With the front cover off, a fitter faces sixteen live battery poles in two rows, joined in pairs by upright copper links. The string reaches 57.6 V. Design a guard that keeps tools, a dented cover and a wiring harness off them, yet lets an insulated socket reach every bolt.

Datum: the middle of the group, on the pole faces.

- Poles: eight columns at a pitch of 66.2, rows at ±33.1. Bolt heads are 10 across flats and end 7.5 ahead.
- Links: 25 wide, reaching 45.1 above and below the middle. Each has a small screw at mid-height whose head ends 11 ahead.
- Supports: four insulating posts, tapped M3, with end faces 15 ahead, at ±255.9 sideways, 33.95 above and 32.25 below.
- Harness: runs upright across the guard's front, 66.2 left of the middle. It has to be tied above and below the bolts.

One per pack, 2,000 a year.

A flat sheet of G10 laminate, 530 x 114.2 x 3 mm, routed, since a laser would char its edges, covers both rows. It reaches 12 mm past the links at top and bottom and about 21 mm past them at the sides.

Sixteen holes of 22 mm sit over the bolts. The heads measure 11.5 mm over their corners, so 16 mm would leave only 2.2 mm all round for the wall of an insulated socket. That is too little: a 10 mm socket measures about 14 mm in bare steel, and 17 to 18 mm with its insulation. Cells that are 0.5 mm thin also bring the outermost bolts 3.5 x 0.5 = 1.75 mm inward, so an 18 mm socket needs 18 + 2 x 1.75 = 21.5 mm.

The sheet is not stiff over the 512 mm between its posts. A push in the middle lays it on the link screws, 4 mm behind. The bolt heads are then still 3.5 mm further back. But a push over a row of bolts tips the sheet about the link screws, and at 1 mm some 4 N would bring the heads into the holes. So the sheet is 3 mm thick; stiffness grows with the cube of thickness, so that it takes 27 x 4 N, or some 100 N.

Four 3.4 mm holes take M3 x 8 screws, which reach 5 mm into the posts. Two pairs of 3.2 mm holes, 9 mm apart, hold cable ties for the harness. They lie 48 mm above and below the middle and between two columns, so a tie's loop stays clear of the links.

The model, in CadQuery:

```python
"""Middle link guard. Origin: the middle of its rear face, 15 ahead of the brief's datum; y points up and z to the front."""

import cadquery as cq

CLEAR = {2.5: 2.7, 3: 3.4, 4: 4.5, 5: 5.5, 6: 6.6, 8: 9}  # clearance hole for each thread
PCB_HOLE = 3.2
CELL_T = 64
COLUMNS = 8
SEPARATOR_T = 0.5
SWELL_SET = 1.7
GUARD_T = 3  # keeps the bolt heads behind the sheet when it is pushed over a row
SHIM_T = 1  # each row is gauged, and takes from none to six shims for cells 0.5 thick or thin
PITCH = CELL_T + SEPARATOR_T + SWELL_SET  # of the cells, and of every link
ROW_L = COLUMNS * PITCH + SEPARATOR_T + SWELL_SET
BAY_L = ROW_L + 2 * SHIM_T
BAY_PLAY = 1.7
FRAME_RISE = BAY_PLAY / 2  # of the frame's middle, and of the screws of rails and guards, over the cells'
PLATE_LINE = 11
RAIL_SCREWS = (BAY_L - 2 * PLATE_LINE, 72)
GUARD_L = 530
GUARD_MARGIN = 24
GUARD_HOLE = 22  # passes an insulated socket, wherever the cells' tolerance puts the bolt
GUARD_ROWS = [[0], [-PITCH / 2, PITCH / 2], [0]]  # of poles, from each guard's middle
HARNESS_X, TRUNK_X = -PITCH, -76  # where the lower tier's branch of the sense harness runs up, and where both do
GUARD_TIES = [[], [(HARNESS_X, -48), (HARNESS_X, 48)], [(TRUNK_X, -18)]]
TIE_BRIDGE = 9
SIDES = (-1, 1)


def tie_holes(x, y):
    """A pair of holes for a tie round a sense harness."""
    return [(x + s * TIE_BRIDGE / 2, y) for s in SIDES]


k = 1
top = GUARD_MARGIN

rows, ties = GUARD_ROWS[k], GUARD_TIES[k]
poles = [((i - (COLUMNS - 1) / 2) * PITCH, y) for y in rows for i in range(COLUMNS)]
screws = [(s * RAIL_SCREWS[0] / 2, y + FRAME_RISE) for y in rows for s in SIDES]

guard = (
    cq.Workplane("XY")
    .center(0, (top - GUARD_MARGIN) / 2)
    .rect(GUARD_L, 2 * max(rows) + GUARD_MARGIN + top)
    .extrude(GUARD_T)
    .edges("|Z")
    .fillet(4)
    .faces(">Z")
    .workplane(origin=(0, 0, 0))
    .pushPoints(poles)
    .hole(GUARD_HOLE)
    .pushPoints(screws)
    .hole(CLEAR[3])
    .pushPoints([p for tie in ties for p in tie_holes(*tie)])
    .hole(PCB_HOLE)
)

result = guard
```
